Background: a clean-room bench unit drains static charge through a lead with a 4 mm banana plug. The unit needs a socket for it in the edge of its plastic frame.

Requirements:
- The frame's wall is 48 mm thick, with an 8.0 mm bore straight through.
- A 1.5 mm stainless earth bar lies against the wall's inner face. It has a 4.5 mm hole on the bore's axis, and an M4 x 12 screw with 1.3 mm of washers comes through it from inside.
- The socket must touch the bar metal to metal.
- The plug's sprung pin is 18 mm long. It is pushed in and pulled out by hand, often.
- The socket mustn't turn while the screw is tightened, nor be pulled inward.
- Wiped with isopropanol; no plating that could flake.
- 300 a year.

This is a conductor through a 48 mm wall, with a plug at one end and a screw at the other. I turn it from 303 stainless, bare, so it joins the earth bar steel on steel.

The 7.9 mm shank slides into the 8.0 mm bore and is 48.5 mm long, within 0.1 mm: 0.5 mm more than the wall is thick. An 11 mm head, 4 mm high, stays outside. A 48 mm shank wouldn't make sure of the bar: in a wall milled 0.3 mm over size, the head would stop on the plastic with the shank's end 0.3 mm short, and only the screw would join the two. At 48.5 mm the shank outreaches even that wall, by 0.1 mm at the least. The screw draws its end hard against the bar, which keeps the socket from being pulled further in, and the head stands about 0.5 mm off the wall. Two flats, 9 mm apart, take a spanner against the screw's torque.

The plug's bore is 4 mm and 20 mm deep, 2 mm more than the pin, so the plug seats on its shoulder. The inner end has 12 mm of M4 thread. After bar and washers the screw reaches about 9 mm into it, more than two diameters. Some 16 mm of solid metal remains between the two holes. The bore's mouth is chamfered 0.5 mm to lead the plug in.

CAD program (CadQuery, mm):

```python
"""Ground socket. Takes a 4 mm banana plug; M4 in its inner end."""

import cadquery as cq
from math import radians, tan


def slope(angle):
    return tan(radians(angle))


def core(size):
    """The tapping drill of a metric coarse thread."""
    return size - PITCH[size]


PITCH, DRILL_POINT, CORE_SPARE = {3: 0.5, 4: 0.7, 5: 0.8}, 118, 2.5
EDGE_BREAK = 0.5
FRAME_W = 360
OPENING_W = 264
RACK_BORE_D, RACK_START, RACK_THREAD = 8, OPENING_W / 2, 12
SOCKET_HEAD_D, SOCKET_HEAD_H, BANANA_D, BANANA_L = 11, 4, 4, 18
SOCKET_SPARE = 0.5  # the shank is longer than the wall is thick, so that its end always meets the earth bar
SOCKET_D, SOCKET_L, SOCKET_DEPTH, SOCKET_FLATS = RACK_BORE_D - 0.1, FRAME_W / 2 - RACK_START + SOCKET_SPARE, BANANA_L + 2, 9


def drilled(d, z0, z1):
    """A blind hole from z0, at its full size as far as z1, with the drill's point beyond."""
    point = d / 2 * slope(90 - DRILL_POINT / 2)
    tip = z1 + point if z1 > z0 else z1 - point
    return (
        cq.Workplane("XZ")
        .polyline([(0, z0), (d / 2, z0), (d / 2, z1), (0, tip)])
        .close()
        .revolve(360, (0, 0), (0, 1))
    )


def tapped(size, z, length):
    """A blind thread that runs up from z."""
    thread = cq.Workplane("XY", origin=(0, 0, z)).circle(size / 2).extrude(length)
    return thread.union(drilled(core(size), z, z + length + CORE_SPARE))


head = cq.Workplane("XY").circle(SOCKET_HEAD_D / 2).extrude(SOCKET_HEAD_H).faces(">Z").edges().chamfer(EDGE_BREAK)
shank = cq.Workplane("XY").circle(SOCKET_D / 2).extrude(-SOCKET_L).faces("<Z").edges().chamfer(EDGE_BREAK)

# spanner flats
flats = (
    cq.Workplane("XY")
    .pushPoints([(x * (SOCKET_FLATS + SOCKET_HEAD_D) / 2, 0) for x in (-1, 1)])
    .rect(SOCKET_HEAD_D, SOCKET_HEAD_D)
    .extrude(SOCKET_HEAD_H)
)

jack = (
    head.union(shank)
    .cut(drilled(BANANA_D, SOCKET_HEAD_H, SOCKET_HEAD_H - SOCKET_DEPTH))
    .cut(tapped(4, -SOCKET_L, RACK_THREAD))
    .faces(">Z")
    .edges(cq.selectors.RadiusNthSelector(0))
    .chamfer(EDGE_BREAK)
    .cut(flats)
)

result = jack
```
